Under a server's motherboard there is a 4.0 mm gap to the steel floor, and air from the fans can run back through it to their inlet side. A seal should close this gap right across, below the row of fans. The floor is flat for 433 mm between its side bends, and the board above is 428 mm wide. Two rows of 4.2 mm round standoffs, 25.4 mm apart from centre to centre, run across the floor, one on each side of the fans' middle line. The fans build up 560 Pa at most. The board is lowered from above and screwed to its standoffs, and it may come off again for repair. Air reaches about 55 °C. 2,500 servers a year need one each.

The pressure is tiny, so the seal only has to touch the floor and the board everywhere without pushing the board up. Soft self-adhesive foam does that, cut as a plain strip on a steel-rule die.

It is 5.5 mm high when free. The 4.0 mm gap squeezes it by 1.5 mm, or 27%, which takes up uneven board and floor and still leaves the foam soft.

I make it 10 mm wide. Between the two rows of standoffs 21.2 mm are free, so there are 5.6 mm on each side for placing it by hand. Its length is the full 433 mm of flat floor, which is more than the board's width, so the ends are covered too. The adhesive side goes to the floor, and the board lifts off without tearing it.

CAD program (FreeCAD, mm):

```python
"""Board seal. Foam under the motherboard, drawn free.

The fans' middle line is at y = 252, and the top of the steel floor at z = 3.3.
"""

import FreeCAD as App
import Part
from FreeCAD import Vector

T, R = 1.0, 1.0  # chassis sheet and its inside bend radius
BEND = T + R
PAN_X = 218.5
PAN_Z = 2.3
FAN_Y = 252
BOARD_SEAL = (10, 5.5)

result = Part.makeBox(
    2 * (PAN_X - BEND),
    BOARD_SEAL[0],
    BOARD_SEAL[1],
    Vector(-(PAN_X - BEND), FAN_Y - BOARD_SEAL[0] / 2, PAN_Z + T),
)
Part.show(result)
```
